A vise's rear jaw can swivel on the body; this part holds it square when the work is parallel. The user takes it out by hand, turns the jaw, and later puts it back. It must bring the jaw to exactly the same angle each time, even after years of wear.

Datum is the top of the jaw's tail. The tail is 20 mm thick there and lies on the body, which has 28.5 mm of iron below it before the way of a sliding part opens; stay out of that way. The hole is cut through both together at assembly to suit your part, up to 20 mm across. The jaw's back rises 18 mm from the hole's axis.

Work gripped at one end of the jaws (10 kN, 50 mm off centre) shears the part at the seam with 4.7 kN, as the hole is 106 mm from the pivot. Oily hands, filings. We need 2,000 a year.

A parallel pin needs clearance to go in by hand, and that clearance becomes jaw error. A taper has none once it is tapped home, and it takes up wear by sinking deeper.

The taper is 3° a side, 16 mm across at the tail's top. The pin goes 35 mm down: 20 in the tail and 15 in the body, which leaves 13.5 mm to the sliding part. At the seam it is 13.9 mm across, so 4.7 kN / 152 mm² = 31 MPa of shear, light for C45.

Such a slow taper sticks, so it needs a good grip. The head is 24 mm across and 11 high, rounded at its top edge, and stands 6 mm above the tail so that fingers or a lever get under it. It clears the jaw's back by 6 mm.

It is turned from bar, taper first, and blackened against rust.

The model, in FreeCAD:

```python
"""Taper pin. Dropped in and tapped home, pulled out by its head; z = 0 is the top of the tail."""

import math
import FreeCAD as App
import Part
from FreeCAD import Vector

PIN_D = 16
PIN_L = 35
PIN_TAPER = 3
PIN_NECK_L, PIN_HEAD_D, PIN_HEAD_H, PIN_HEAD_R = 6, 24, 11, 5  # the head by which it is pulled


def pin_radius(depth):
    """Of the taper, so far under the top of the tail."""
    return PIN_D / 2 - depth * math.tan(math.radians(PIN_TAPER))


head, top = PIN_HEAD_D / 2, PIN_NECK_L + PIN_HEAD_H

points = [
    (0, -PIN_L), (pin_radius(PIN_L) - 1, -PIN_L), (pin_radius(PIN_L - 1), 1 - PIN_L), (pin_radius(-PIN_NECK_L), PIN_NECK_L),
    (head - 1, PIN_NECK_L), (head, PIN_NECK_L + 1), (head, top), (0, top),
]
profile = Part.makePolygon([Vector(x, 0, z) for x, z in points + points[:1]])
pin = Part.Face(profile).revolve(Vector(0, 0, 0), Vector(0, 0, 1), 360)

rim = [e for e in pin.Edges if isinstance(e.Curve, Part.Circle) and abs(e.Curve.Center.z - top) < 1e-6]
result = pin.makeFillet(PIN_HEAD_R, rim)
Part.show(result)
```
